Please design the lower jaw and upper handle of one-hand pruning shears, 50,000 a year, used wet outdoors. Datum: pivot axis, x toward the jaws, z forward.

- Blade: slides on z = -1.5, swings 35° open; edge radius 45 about (26.3, 33). Its stop tooth has a radial flank at 135°, 8.3 to 11.5 from the pivot.
- Blade arm's head: passes above z = 1.5.
- Pivot bolt: M8 x 1, jammed by a nut on a 16 mm washer at z = -6.
- Spring: 10 mm outside, 8 inside, along y at x = -25.5, ending at y = 12.
- Closing stop: opposing lug, 8.2 wide, at (-39.3, 0).
- Latch lip: pulls 375 N toward -y at (-40, 5.5), reaching down to z = 0.95.
- Grip scales: 88 long, 10.4 to 12.7 wide, from (-49, 14.7), splayed 1°, 4 mm apart; 3.5 mm rivets 16, 45 and 74 behind their front.

Loads: 300 N at x = -100; 1000 N from a stem at x = 30.

One piece has to be a thin tang, a thick spring seat and a slender jaw, so I drop forge it in C45 with 6° draft, mill it, then harden it to 45 to 50 HRC. Against rust it is chrome plated, but for the sliding face and the thread, which need oil. The bow is 14 mm thick, which gives room for a spring seat with a tapered peg.

The jaw hollows toward its middle so that a stem cannot slide out. Its sliding face is ground after hardening. A land about 2.5 mm wide, and wider toward the tip, backs the cut, and behind it the face drops 0.5 mm to take sap.

The blade's tooth must stop at 35°, so a pocket ends in a radial wall at 135 + 35 = 170°. They touch from 8.6 to 11.2 mm out.

Where the bow drops to let the other arm cross, the foot has a 6 mm radius, because a sharp corner there would concentrate the bending. The lug has a 3.6 mm groove with a flat wall for the latch's lip. Tang holes are 3.6 mm, clear of the rivets.

CAD program (build123d, mm):

```python
"""Hook arm."""

from math import cos, radians, sin, tan
from build123d import *

BLADE_SIDE, HOOK_SIDE = -1, 1  # the side of y on which each arm has its handle
GRIP_X, GRIP_Y, GRIP_SPLAY = -49, 14.7, 1
GRIP_L = 88
GRIP_W = 10.4
GRIP_TAPER = 0.8
GRIP_END_R = 6
TANG_T, SCALE_T = 4, 5
RIVET_FIRST = 16
RIVET_PITCH = 29
RIVETS = [(-RIVET_FIRST - k * RIVET_PITCH, 0) for k in range(3)]
TANG_HOLE_D = 3.6
DRAFT, FORGE_STOCK, STEP_LEAN = 6, 1, 1.5
ARM_Z, ARM_EDGE_R, BLEND_R = TANG_T / 2 + SCALE_T, 3, 1.2
RUN_OUT_R = 4.2  # where a milled edge runs out into the forging
BOLSTER_IN, BOLSTER_OUT = (8.5, 18), (8, 28)  # straight length ahead of the scales, radius into the bow
BOW_IN = [(-14.3, 9.8, 6), (-25, 16.3, 8)]
BOW_OUT = [(-21.4, 27.2, 17)]
NOSE = [(-4.3, -10.2, 15), (4.8, -8.6, 6), (14.3, 3.7, 16), (30.6, 6, 3.5), (30.6, 13.4, 3.5), (20, 13.2, 25),
        (7, 9.7, 35), (-14.3, 10, 7.5)]  # the blade arm's head, whose nose backs the blade
BOSS = [(-4, 10.2, 15), (9.5, 9, 8), (10.5, -10, 9), (-14.3, -10, 11)]  # the hook arm's head
CLEAR_Z, ACROSS = 10, 90  # cuts reach past the arm
NOSE_TOP = [(32, CLEAR_Z), (16, CLEAR_Z), (16, ARM_Z + 0.1), (22, ARM_Z - 0.1, 40), (32, 4.5)]  # (x, z): it falls toward its tip
LAND_Z = 0.7  # a bow drops to this height for the other arm to cross
RAMP_R = 6  # the ramp runs out into the land with this radius
RAMP = [(-12, CLEAR_Z), (-12, ARM_Z + 0.3), (-4, ARM_Z - 0.3, 5), (0, LAND_Z, RAMP_R), (ACROSS, LAND_Z), (ACROSS, CLEAR_Z)]
RAMP_FOOT = {HOOK_SIDE: Location((-14.4, 8), -15),  # place and angle
             BLADE_SIDE: Location((-7, -9.6), 75)}  # close behind the blade's tail
RAMP_REACH = {HOOK_SIDE: 30, BLADE_SIDE: 13}  # along the foot to the far side of the head
SHOULDER_OFFSET, SHOULDER_ANGLE = 6.6, 40  # the straight at which the hook arm's sliding face ends
HOOK_BACK = [(0, -7.3), (31.5, -15.8, 47), (51.5, -9.3, 26), (66.5, 6.8, 1.6), (63, 10.8, 1.6)]
HOLLOW, HOLLOW_STOCK = [(50, -3, 25), (30, -6.8, 35)], 1.6  # holds the stem
HOOK = HOOK_BACK + [(x, y + HOLLOW_STOCK, r) for x, y, r in HOLLOW] + [(0, 5.3)]
COUNTER_EDGE = [(69, 14), (69, 4.5), (63.7, 9.4, 1.6), *HOLLOW, (8, 1.1, RUN_OUT_R), (13, 14)]  # milled square to the sliding face
SAP_RELIEF = [(66, -20), (66, 0.5), (50, -5.6, 27), (29.7, -9.3, 37), (13, -3.3, RUN_OUT_R), (2, -20)]  # leaves a land along the counter edge
SAP_DEPTH = 0.5
HOOK_ROOT_Z, HOOK_SLOPE, HOOK_EDGE_R = 6.3, 1.8, 1
LUG_X, LUG_W, LUG_ROOT = -39.3, 8.2, 15  # the two lugs meet as the closing stop
LUG_Z, LUG_EDGE_R, LUG_CORNER_R = 4, 1, 1.5
LUG_FACE, LUG_FACE_Y = {BLADE_SIDE: 3, HOOK_SIDE: 2.7}, 9  # milled fronts under the latch, and where they end
OPEN, SQUEEZE = 35, 1.2  # degrees from latched to the opening stop and to the closing stop
BLADE_T = 3
SEAT_Z = BLADE_T / 2
STEP_OFFSET = 12.9  # the step that leads into the pocket for the blade's tooth, parallel to the shoulder
STEP_W, STEP_R = 8, 2  # its width and the radius at its foot
TOOTH_ANGLE = 135
STOP_WALL = [(13, 1.6), (7.8, 1.6)]  # the pocket's end wall: (distance from the pivot, radius)
POCKET, POCKET_Z = [(6.7, 14.4), (0.5, 14.6), (-4.7, 10.1, 1.6), (-10.4, 10.1, 5)], -SEAT_Z - 0.2
SPOT_D, SPOT_Z = {BLADE_SIDE: 13, HOOK_SIDE: 16.5}, 6  # spot faces
THREAD_D = 8
THREAD_MOUTH_D = 9
SPRING_X = -25.5
SPRING_L = 24
SEAT = [(0, -5), (2.4, -4.8, 1.5), (3.6, -0.1), (4.9, 0.05, 0.4), (5.6, 6), (0, 6)]  # (radius, depth)
LATCH_AT = (-39.8, -4.5)
LATCH_REACH = 10
LIP_END = 2
GROOVE_W, GROOVE_Z = 3.6, 0.5  # in the hook arm's lug: its flat wall holds the lip past centre
GROOVE_END = (LATCH_AT[0] + LIP_END, LATCH_AT[1] + LATCH_REACH + GROOVE_W / 2)
CATCH_L, LEAD_L, LEAD_ANGLE = 2.8, 2.5, 30  # that wall's length behind the latch's rivet, and its lead-in
CATCH_AT = (LATCH_AT[0] - CATCH_L, LATCH_AT[1] + LATCH_REACH)


def polar(radius, angle, centre=(0, 0)):
    return centre[0] + radius * cos(radians(angle)), centre[1] + radius * sin(radians(angle))


def rounded(corners):
    """The face inside an outline."""
    with BuildSketch(mode=Mode.PRIVATE) as shape:
        with BuildLine():
            Polyline([c[:2] for c in corners], close=True)
        make_face()
        for x, y, radius in (c for c in corners if len(c) == 3):
            fillet(shape.vertices().sort_by_distance((x, y, 0))[0], radius)
    return shape.face()


def grip_place(side):
    """The middle of a grip's front end; the grip runs along -x."""
    return Location((GRIP_X, side * GRIP_Y), -side * GRIP_SPLAY)


def grip_point(side, x, y):
    return tuple((grip_place(side) * Pos(x, y)).position)[:2]


def grip_half_width(x):
    return GRIP_W / 2 - x * tan(radians(GRIP_TAPER))


def shoulder_place(side):
    """The shoulder of an arm's inner face; the face lies toward +x."""
    return Rot(Z=SHOULDER_ANGLE - 90) * Pos(X=-SHOULDER_OFFSET) if side == HOOK_SIDE else RAMP_FOOT[side]


def stop_place(side):
    """The middle of a lug's stop face, which lies along x and points at the pivot."""
    return Rot(Z=-side * SQUEEZE / 2) * Pos(LUG_X, 0)


def impression(corners, height, edge_radius, slope=0, taper=DRAFT):
    """What one die forms over an outline: drafted walls, round edges and a top that may fall toward +x."""
    with BuildPart(mode=Mode.PRIVATE) as form:
        with BuildSketch():
            add(rounded(corners))
        extrude(amount=height + 1)
        draft(form.faces().filter_by(Plane.XY, reverse=True), Plane.XY, taper)
        split(bisect_by=Plane.XY.offset(height).rotated((0, slope, 0)), keep=Keep.BOTTOM)
        fillet(form.faces().sort_by(Axis.Z)[-1].edges(), edge_radius)
    return form.part


def scale_outline(front=0, stock=0):
    near, far = grip_half_width(front) + stock, grip_half_width(-GRIP_L) + stock
    return [(front, near), (-GRIP_L - stock, far, GRIP_END_R), (-GRIP_L - stock, -far, GRIP_END_R), (front, -near)]


def tang_edge():
    """The milled edge of a tang: the scales' outline, running out on both sides of the bolster."""
    upper, *end, lower = scale_outline(RUN_OUT_R)
    return [(RUN_OUT_R, GRIP_W), (*upper, RUN_OUT_R), *end, (*lower, RUN_OUT_R), (RUN_OUT_R, -GRIP_W)]


def pocket_outline():
    return POCKET + [(*polar(reach, TOOTH_ANGLE + OPEN), radius) for reach, radius in STOP_WALL]


def arm_outline(side):
    """Round the bow's inside, the tang, the bow's outside and the head. The bolster is as wide as the scales at their seats."""
    proud = TANG_T / 2 * tan(radians(DRAFT))
    end = (-GRIP_L - proud, GRIP_END_R + proud)
    tang = [(*grip_point(side, x, edge * side * (grip_half_width(x) + proud)), radius)
            for edge, (x, radius) in ((-1, BOLSTER_IN), (-1, end), (1, end), (1, BOLSTER_OUT))]
    inner, outer = ([(x, side * y, r) for x, y, r in bow] for bow in (BOW_IN, BOW_OUT))
    return inner + tang + outer + (BOSS if side == HOOK_SIDE else NOSE)


def spring_seat(side):
    """The half of a spring's seat and peg that one die forms."""
    with BuildPart(mode=Mode.PRIVATE) as seat:
        with BuildSketch():
            add(rounded([(SPRING_X + x, side * (SPRING_L / 2 + y), *r) for x, y, *r in SEAT]))
        revolve(axis=Axis((SPRING_X, 0, 0), (0, -1, 0)), revolution_arc=180)
    return seat.part


def arm_forging(side):
    """An arm as it leaves the dies: the blade arm's head lies above the parting, the hook arm's below."""
    lug = [(LUG_X + x * LUG_W / 2, side * y, LUG_CORNER_R)
           for x, y in ((-1, -FORGE_STOCK), (1, -FORGE_STOCK), (1, LUG_ROOT), (-1, LUG_ROOT))]
    branches = [impression(lug, LUG_Z, LUG_EDGE_R), spring_seat(side)]
    if side == HOOK_SIDE:
        branches.append(impression(HOOK, HOOK_ROOT_Z, HOOK_EDGE_R, HOOK_SLOPE))
    upper, *end, lower = scale_outline(stock=FORGE_STOCK)
    step, floor = GRIP_X - FORGE_STOCK, TANG_T / 2 + FORGE_STOCK
    with BuildPart() as arm:
        add(impression(arm_outline(side), ARM_Z, ARM_EDGE_R))
        for branch in branches:
            add(branch)
            fillet(arm.edges(Select.NEW).filter_by(Plane.XY, reverse=True), BLEND_R)
        add(grip_place(side) * impression([(*upper, ARM_EDGE_R), *end, (*lower, ARM_EDGE_R)], LUG_Z, LUG_EDGE_R))  # stock on the tang's edge
        with BuildSketch(Plane.XZ):  # tang
            add(rounded([(step, CLEAR_Z), (step - STEP_LEAN, floor, ARM_EDGE_R), (step - GRIP_L, floor), (step - GRIP_L, CLEAR_Z)]))
        extrude(amount=ACROSS, both=True, mode=Mode.SUBTRACT)
        mirror(about=Plane.XY)
        if side == BLADE_SIDE:
            with BuildSketch(Plane.XZ):  # top of the nose
                add(rounded(NOSE_TOP))
            extrude(amount=ACROSS, both=True, mode=Mode.SUBTRACT)
        with BuildSketch(RAMP_FOOT[side] * Plane.XZ.offset(-RAMP_REACH[side]).location):  # room for the other arm
            add(rounded([(x, side * z, *r) for x, z, *r in RAMP]))
        extrude(amount=ACROSS, mode=Mode.SUBTRACT)
    return arm.part


def machined_arm(side):
    """The cuts that both arms share."""
    with BuildPart() as arm:
        add(arm_forging(side))
        for face in (Rot(X=0), Rot(X=180)):  # seats of the scales
            with Locations(grip_place(side) * face * Pos(Z=TANG_T / 2)):
                Box(2 * GRIP_L, 2 * GRIP_W, ARM_Z, align=(Align.MAX, Align.CENTER, Align.MIN), mode=Mode.SUBTRACT)
        with BuildSketch(grip_place(side)):  # edge of the tang
            add(rounded(tang_edge() + [(-2 * GRIP_L, -GRIP_W), (-2 * GRIP_L, GRIP_W)]))
        extrude(amount=CLEAR_Z, both=True, mode=Mode.SUBTRACT)
        with Locations(grip_place(side)), Locations(RIVETS):
            Hole(TANG_HOLE_D / 2)
        with Locations(stop_place(side) * Pos(Y=-side * FORGE_STOCK)):
            Box(LUG_W + 2, 2 * FORGE_STOCK, 2 * ARM_Z, mode=Mode.SUBTRACT)
        with BuildSketch(Plane.XY.offset(LUG_FACE[side])), Locations((LUG_X, 0)):  # front of the lug
            Rectangle(LUG_W + 3 * BLEND_R, 2 * LUG_FACE_Y)
        extrude(amount=ARM_Z, mode=Mode.SUBTRACT)
        with Locations((0, 0, -side * (SPOT_Z + 1))):  # spot face for the bolt's head or the washer
            Cylinder(SPOT_D[side] / 2, 2, mode=Mode.SUBTRACT)
    return arm.part


with BuildPart() as arm:
    add(machined_arm(HOOK_SIDE))
    with Locations(shoulder_place(HOOK_SIDE)):  # sliding face
        Box(ACROSS, 2 * ACROSS, BLADE_T, align=(Align.MIN, Align.CENTER, Align.CENTER), mode=Mode.SUBTRACT)
    with BuildSketch(shoulder_place(HOOK_SIDE) * Pos(X=SHOULDER_OFFSET - STEP_OFFSET) * Plane.XZ.location):  # step
        add(rounded([(0, ARM_Z), (0, POCKET_Z, STEP_R), (STEP_W, POCKET_Z, STEP_R), (STEP_W, ARM_Z)]))
    extrude(amount=-ACROSS, mode=Mode.SUBTRACT)
    for outline, z in ((COUNTER_EDGE, -ARM_Z), (SAP_RELIEF, -SEAT_Z - SAP_DEPTH), (pocket_outline(), POCKET_Z)):
        with BuildSketch(Plane.XY.offset(z)):
            add(rounded(outline))
        extrude(amount=ARM_Z, mode=Mode.SUBTRACT)
    with Locations(Pos(Z=-SEAT_Z)):
        CounterSinkHole(THREAD_D / 2, THREAD_MOUTH_D / 2, counter_sink_angle=90)
    with BuildSketch(Plane.XY.offset(GROOVE_Z)):
        SlotCenterPoint((GROOVE_END[0] - LUG_W / 2, GROOVE_END[1]), GROOVE_END, GROOVE_W)
        add(rounded([CATCH_AT, polar(LEAD_L, 180 - LEAD_ANGLE, CATCH_AT), polar(LEAD_L, 180 + LEAD_ANGLE, CATCH_AT)]))
    extrude(amount=ARM_Z, mode=Mode.SUBTRACT)

result = arm.part
```
